The front edge of our quadcopter's main deck will scrape on stones and kerbs, and that deck is expensive to replace. I want a cheap piece under the nose that takes the wear first.

Datum: the aircraft's centre, x forward. The deck is 3 mm thick. Its front edge lies at x = 102 on the centre line and at 106 where it reaches furthest, 9 mm to each side. Two M3 × 12 screws come up from below at (87.5, ±17) into posts on the deck, and the posts need at least 6 mm of thread. Two slots in the deck, at x = 90 to 97 and 9.4 to 12.1 mm either side of centre, should be covered from below. 10,000 a year.

A worn piece should come off with two screws and cost little, so this is a flat plate routed from phenolic laminate.

It is 2 mm thick. With the 3 mm deck, that leaves 12 − 5 = 7 mm of screw in each post, above the 6 mm asked.

The front follows the deck's own nose but stands 1 to 2 mm ahead of it, so a low edge met head-on touches this plate first. Towards the back it reaches just behind the two screws and stops, which keeps it small while still covering both slots. The corners are rounded because sharp laminate corners chip. The two holes are 3.2 mm, plain clearance for M3.

The model, in FreeCAD:

```python
"""Chin plate."""

import math
import FreeCAD as App
import Part
from FreeCAD import Vector

CHIN_T = 2
M3_CLEAR = 3.2
NOSE_POST = (87.5, 17)
CHIN_OUTLINE = [(104, 0, 8), (105, 6, 3), (107.5, 9, 2), (106, 14, 3), (91, 23, 5), (83, 21, 3), (81, 14, 3), (86, 0, 6)]


def both(point):
    return [(point[0], point[1]), (point[0], -point[1])]


def rounded(rows):
    """A face through rows of (x, y, corner radius)."""
    corners = []
    for before, (x, y, radius), after in zip(rows[-1:] + rows[:-1], rows, rows[1:] + rows[:1]):
        p = Vector(x, y, 0)
        a = (Vector(before[0], before[1], 0) - p).normalize()
        b = (Vector(after[0], after[1], 0) - p).normalize()
        half = a.getAngle(b) / 2
        leg = radius / math.tan(half)
        corners.append((p + a * leg, p + (a + b).normalize() * (radius / math.sin(half) - radius), p + b * leg) if radius else (p,))
    edges = []
    for corner, following in zip(corners, corners[1:] + corners[:1]):
        if len(corner) > 1:
            edges.append(Part.Arc(*corner).toShape())
        edges.append(Part.LineSegment(corner[-1], following[0]).toShape())
    return Part.Face(Part.Wire(edges))


def symmetric(half):
    """The left half's rows and their mirror image; a row on the centre line without a radius is no corner."""
    return rounded([r for r in half if r[1] or r[2]] + [(x, -y, r) for x, y, r in half[::-1] if y])


plate = symmetric(CHIN_OUTLINE).extrude(Vector(0, 0, CHIN_T))
for x, y in both(NOSE_POST):
    plate = plate.cut(Part.makeCylinder(M3_CLEAR / 2, CHIN_T + 2, Vector(x, y, -1)))

result = plate
Part.show(result)
```
